Staff open this cover at the back of a hotel robot to reach battery plug, release knobs and switches. Luggage trolleys hit it.

Datum: floor, robot's middle; y rearward, mm.
- Outer face: flush with the body, half width about 229, rear reach about 271, superellipse exponent 5.7; below z = 190 the body draws in, to 223.5 and 265.5 at z = 52.
- Extent: z = 52 to 589, forward to y = 229, where the side panels' rear edges need support from inside.
- Metal frame: face at y = 189, M4 nuts at x = ±188, z = 326 and 567.
- Fan ducts, 40 outside: x = ±131, z = 510, rear ends at y = 258.5, glued to this part; air must get out, fingers not in.
- Small snap-in service lid: 95 x 98, 2.5 thick, corner radius 34, centred at z = 356. Its two hooks, 6 wide with their outer faces at x = ±35.3, catch 7 in front of its inner face.
- Bumper outside: M4 screws at x = ±76, z = 62, into a base lip at y = 247.
- 2,000 a year.

One moulding in PC-ABS with a 3 mm wall combines cover, air outlets and lid frame. Everything is drawn along the front-to-back axis, so holes, wells and sockets all leave the mould in one pull.

The frame lies far inside the skin. Four deep wells bring the M4 screws down to it: their heads sit on 2 mm floors against the metal, and a driver enters from behind. Four screws, once the bumper is off, open the back.

Each air outlet is a hexagon of 37 holes of 3 mm, too small for a finger, with a ring behind it for the duct. The service lid lies in a rebate, with two lips for its hooks and a notch for a fingernail.

Tongues along both upright edges support the side panels. Two hollow bosses reach the base lip, so the bumper's screws clamp against it and not on the bare wall.

The model, in FreeCAD:

```python
"""Lower rear panel."""

import math

import FreeCAD as App
import Part
from FreeCAD import Vector

WALL, THIN_WALL = 3, 2.5
SEAM = 0.8
BOND = 0.1  # glue line
DRAFT = 0.55
TAPER = math.tan(math.radians(DRAFT))
TOWER = [
    (15, 220, 262, 262, 4.3, 5.6),
    (80, 225.5, 267.5, 267.5, 4.2, 5.7),
    (190, 229, 271, 271, 4, 5.7),
    (330, 229.5, 271.5, 271.5, 3.7, 5.7),
    (570, 229.5, 268, 271, 3.55, 5.6),
    (750, 228.5, 261, 269.5, 3.5, 5.5),
    (858, 225.5, 251, 268, 3.55, 5.4),
    (936, 211, 240, 238, 3.7, 4.8),
    (1000, 198, 226, 205, 3.9, 4.2),
    (1045, 189, 216, 189, 3.9, 3.9),
    (1100, 170, 200, 162, 3.9, 3.6),
]
FAR = 300  # beyond the skin on every side
REAR_SEAM_Y = 229
SKIRT_Z = (23, 52)
REAR_SEAM_Z = 589
VENT_X, VENT_Z, VENT_PITCH, VENT_D, VENT_RINGS = 131, (510, 790), 5.6, 3, 3
WELL_X, WELL_Z, WELL_D = 188, (326, 567), 8.6
CAP_Z, CAP, CAP_R = 356, (95, 98), 34
CAP_LEDGE = 12
HOOK = (1.2, 6, 7)
CAP_NOTCH = (20, 6)
BUMPER_SCREW_X = 76
BUMPER_SCREW_Z = 62
SPACER_BOSS = (9, 5, 8)
BOSS_FLOOR = 0.7
LAP_T = 2
LAP_W = 6
LAP_PLAY = 0.2
CLEAR = {3: 3.4, 3.5: 4, 4: 4.5, 5: 5.5, 6: 6.6, 8: 9}  # ISO 273 medium, but for 3.5, which has 3.9 there
PLATE_Y = 247
FRAME_Y = 186
FRAME_T = 3
FRAME_BACK = FRAME_Y + FRAME_T
DUCT_D = 40
DUCT_Y = (202.5, 258.5)
SIDES = (-1, 1)
FRONT = Vector(0, -1, 0)
BACK = Vector(0, 1, 0)


def between(rows, z):
    """The row at height z, on curves through the given rows that never overshoot them."""
    k = min(max(sum(row[0] <= z for row in rows) - 1, 0), len(rows) - 2)
    step = rows[k + 1][0] - rows[k][0]
    t, sizes = (z - rows[k][0]) / step, []
    for i in range(1, len(rows[0])):
        rates = [(b[i] - a[i]) / (b[0] - a[0]) for a, b in zip(rows, rows[1:])]
        slopes = [rates[0], *(2 * p * q / (p + q) if p * q > 0 else 0 for p, q in zip(rates, rates[1:])), rates[-1]]
        sizes.append(rows[k][i] + ease(t) * (rows[k + 1][i] - rows[k][i]) + step * t * (1 - t) * ((1 - t) * slopes[k] - t * slopes[k + 1]))
    return sizes


def ease(t):
    t = min(max(t, 0), 1)
    return t * t * (3 - 2 * t)


def half_oval(a, b, fullness, count):
    """Evenly spaced points of half a superellipse, from (a, 0) over (0, b) to (-a, 0)."""
    fine = []
    for k in range(601):
        c, s = math.cos(k * math.pi / 600), math.sin(k * math.pi / 600)
        r = (abs(c) ** fullness + abs(s) ** fullness) ** (-1 / fullness)
        fine.append((a * r * c, b * r * s))
    run = [0]
    for p, q in zip(fine, fine[1:]):
        run.append(run[-1] + math.dist(p, q))
    points, i = [(a, 0)], 0
    for k in range(1, count):
        while run[i + 1] <= run[-1] * k / count:
            i += 1
        t = (run[-1] * k / count - run[i]) / (run[i + 1] - run[i])
        points.append(tuple(p + t * (q - p) for p, q in zip(fine[i], fine[i + 1])))
    return [*points, (-a, 0)]


def plan(z, end, count=26):
    """The tower's outline at height z: its front half (end = -1) or its rear half."""
    half, front, back, full_front, full_back = between(TOWER, z)
    return [Vector(x, y, z) for x, y in half_oval(half, -front if end < 0 else back, full_front if end < 0 else full_back, count)]


def clamped_spline(points, first, last):
    """A cubic spline through the points at parameters 0, 1, 2..., with the given derivatives at its ends."""
    n = len(points) - 1
    slopes = [first, *((b - a) * 0.5 for a, b in zip(points, points[2:])), last]
    for _ in range(30):  # settles the slopes at which the curvature is continuous
        for k in range(1, n):
            slopes[k] = ((points[k + 1] - points[k - 1]) * 3 - slopes[k - 1] - slopes[k + 1]) * 0.25
    poles = [points[0], points[0] + first * (1 / 3)]
    for k in range(1, n):
        poles.append(points[k] * 2 - points[k + 1] + (slopes[k] * 2 + slopes[k + 1]) * (1 / 3))
    poles += [points[n] - last * (1 / 3), points[n]]
    curve = Part.BSplineCurve()
    curve.buildFromPolesMultsKnots(poles, [4] + [1] * (n - 1) + [4], [float(k) for k in range(n + 1)], False, 3)
    return curve.toShape()


def plan_wire(z, depth):
    """The closed outline at height z, the given depth under the skin."""
    edges = []
    for end in SIDES:
        ring, above, points = plan(z, end), plan(z + 1, end), []
        for k, point in enumerate(ring):
            along = ring[k + 1] - ring[k - 1] if 0 < k < len(ring) - 1 else Vector(0, end if k == 0 else -end, 0)
            out = Vector(along.y, -along.x, 0).normalize() * end
            points.append(point - out * (depth * math.hypot(1, (above[k] - point).dot(out))))
        step = (points[1] - points[0]).Length
        edges.append(clamped_spline(points, Vector(0, end * step, 0), Vector(0, -end * step, 0)))
    return Part.Wire(edges)


def skin(depth=0):
    """The tower as one smooth solid, the given depth under its skin."""
    low, high, count = TOWER[0][0], TOWER[-1][0], 24
    return Part.makeLoft([plan_wire(low + (high - low) * k / count, depth) for k in range(count + 1)], True, False, False, 8)


def bosses(places, inside, size):
    """Drafted bosses, cored down to the wall: the tip at each place, the root in the wall behind it."""
    d, hole, seat = size
    parts = []
    for place in places:
        reach = Part.makeLine(place, place + BACK * FAR).common(inside).Length
        length, depth = reach + d / 2, reach - BOSS_FLOOR
        boss = Part.makeCone(d / 2, d / 2 + length * TAPER, length, place, BACK)
        boss = boss.cut(Part.makeCylinder(hole / 2, seat, place, BACK))
        boss = boss.cut(Part.makeCone(hole / 2, hole / 2 - (depth - seat) * TAPER, depth - seat, place + BACK * seat, BACK))
        parts.append(boss.common(inside))
    return parts


def rear_tongues(low, high):
    """Tongues along both upright edges of a rear panel, on which the side panels' rear edges bear."""
    heights = [low + (high - low) * k / 12 for k in range(13)]
    wires = []
    for y in (REAR_SEAM_Y + 4.5, REAR_SEAM_Y - LAP_W):
        thin = (REAR_SEAM_Y - y) * 2 * TAPER
        edge = [(skin_x(REAR_SEAM_Y, z, WALL) - LAP_PLAY, z + thin * ((z == low) - (z == heights[-1]))) for z in heights]
        outer_points = [Vector(x - thin, y, z) for x, z in edge]
        inner_points = [Vector(x - LAP_T + thin, y, z) for x, z in edge]
        outer, inner = Part.BSplineCurve(), Part.BSplineCurve()
        outer.interpolate(outer_points)
        inner.interpolate(inner_points)
        wires.append(Part.Wire([
            outer.toShape(),
            Part.makeLine(outer_points[-1], inner_points[-1]),
            inner.toShape(),
            Part.makeLine(inner_points[0], outer_points[0]),
        ]))
    tongue = Part.makeLoft(wires, True, True)
    return [tongue, tongue.mirror(Vector(0, 0, 0), Vector(1, 0, 0))]


def skin_x(y, z, depth=0):
    """How far the skin, or a face the given depth under it, lies from the middle."""

    def outside(y, z):
        half, front, back, full_front, full_back = between(TOWER, z)
        reach, fullness = (front, full_front) if y < 0 else (back, full_back)
        return half * (1 - abs(y / reach) ** fullness) ** (1 / fullness)

    x = outside(y, z)
    return x - depth * math.hypot(1, outside(y + 1, z) - x, outside(y, z + 1) - x)


def vent_holes(z):
    """A pair of fan outlets, each a hexagon of holes."""
    holes = []
    for side in SIDES:
        for row in range(-VENT_RINGS, VENT_RINGS + 1):
            count = 2 * VENT_RINGS + 1 - abs(row)
            for k in range(count):
                x = side * VENT_X + (k - (count - 1) / 2) * VENT_PITCH
                place = Vector(x, FAR, z + row * VENT_PITCH * math.sin(math.radians(60)))
                holes.append(Part.makeCylinder(VENT_D / 2, 50, place, FRONT))
    return holes


def duct_sockets(z, inside):
    """Rings behind the fan outlets, in which the ducts are bonded."""
    r = DUCT_D / 2 + BOND
    rings = []
    for side in SIDES:
        place = Vector(side * VENT_X, DUCT_Y[1] - 5, z)
        ring = Part.makeCone(r + 1.4, r + 1.6, 20, place, BACK)
        ring = ring.cut(Part.makeCone(r + 0.05, r - 0.15, 20, place, BACK))
        rings.append(ring.common(inside))
    return rings


def screw_wells(depth=0):
    """The wells in which the lower rear panel's screws sit, the given depth under their skin."""
    return [
        Part.makeCone(WELL_D / 2 + depth, WELL_D / 2 + depth + 0.9, 90, Vector(side * WELL_X, FRAME_BACK + 2 - depth, z), BACK)
        for side in SIDES for z in WELL_Z
    ]


def cap_plate(grow, front, back):
    """A plate with the service cap's outline, from y = front to y = back."""
    width, height = CAP[0] + 2 * grow, CAP[1] + 2 * grow
    plate = Part.makeBox(width, back - front, height, Vector(-width / 2, front, CAP_Z - height / 2))
    return plate.makeFillet(CAP_R + grow, [e for e in plate.Edges if e.BoundBox.YLength > 1])


def cap_notch(y, depth):
    r = CAP_NOTCH[1] / 2
    x, z = CAP_NOTCH[0] / 2 - r, CAP_Z + CAP[1] / 2 - r
    outline = [
        Part.LineSegment(Vector(-x, y, z + r), Vector(x, y, z + r)),
        Part.Arc(Vector(x, y, z + r), Vector(x + r, y, z), Vector(x, y, z - r)),
        Part.LineSegment(Vector(x, y, z - r), Vector(-x, y, z - r)),
        Part.Arc(Vector(-x, y, z - r), Vector(-x - r, y, z), Vector(-x, y, z + r)),
    ]
    return Part.Face(Part.Wire([line.toShape() for line in outline])).extrude(FRONT * depth)


def cap_lip(side, y):
    x, length = side * (CAP[0] / 2 - CAP_LEDGE + HOOK[0] / 2), HOOK[2] - THIN_WALL
    wires = []
    for out in (0, length):
        w, h = HOOK[0] / 2 - out * TAPER, (HOOK[1] + 4) / 2 - out * TAPER
        corners = [(-w, -h), (w, -h), (w, h), (-w, h), (-w, -h)]
        wires.append(Part.makePolygon([Vector(x + dx, y - out, CAP_Z + dz) for dx, dz in corners]))
    return Part.makeLoft(wires, True, True)


CAP_SEAT_Y = TOWER[3][3] - THIN_WALL

mid_skin = skin(WALL / 2)
bumper_seats = [Vector(side * BUMPER_SCREW_X, PLATE_Y, BUMPER_SCREW_Z) for side in SIDES]

panel = Part.makeBox(2 * FAR, FAR, REAR_SEAM_Z - SKIRT_Z[1] - 1.5 * SEAM, Vector(-FAR, REAR_SEAM_Y + SEAM, SKIRT_Z[1] + SEAM))
panel = panel.cut(skin(WALL))
panel = panel.fuse(screw_wells(2))
panel = panel.common(skin())
panel = panel.cut(screw_wells())
panel = panel.cut([
    Part.makeCylinder((CLEAR[4] + 0.5) / 2, 3, Vector(side * WELL_X, FRAME_BACK, z), BACK)
    for side in SIDES for z in WELL_Z
])
panel = panel.fuse(cap_plate(3, CAP_SEAT_Y - THIN_WALL, CAP_SEAT_Y))  # rebate for the service cap
panel = panel.cut(cap_plate(SEAM, CAP_SEAT_Y, CAP_SEAT_Y + 5))
panel = panel.cut(cap_plate(-CAP_LEDGE, CAP_SEAT_Y - 5, CAP_SEAT_Y))
panel = panel.cut(cap_notch(CAP_SEAT_Y, 5))  # lets a fingernail get behind the cap
panel = panel.fuse([cap_lip(side, CAP_SEAT_Y - THIN_WALL) for side in SIDES])  # lips for the cap's hooks
panel = panel.fuse(duct_sockets(VENT_Z[0], mid_skin) + rear_tongues(SKIRT_Z[1] + LAP_W, REAR_SEAM_Z - LAP_W))
panel = panel.cut(vent_holes(VENT_Z[0]))
panel = panel.fuse(bosses(bumper_seats, mid_skin, SPACER_BOSS))
panel = panel.cut([Part.makeCylinder(CLEAR[4] / 2, 30, seat, BACK) for seat in bumper_seats])

result = panel.removeSplitter()
Part.show(result)
```
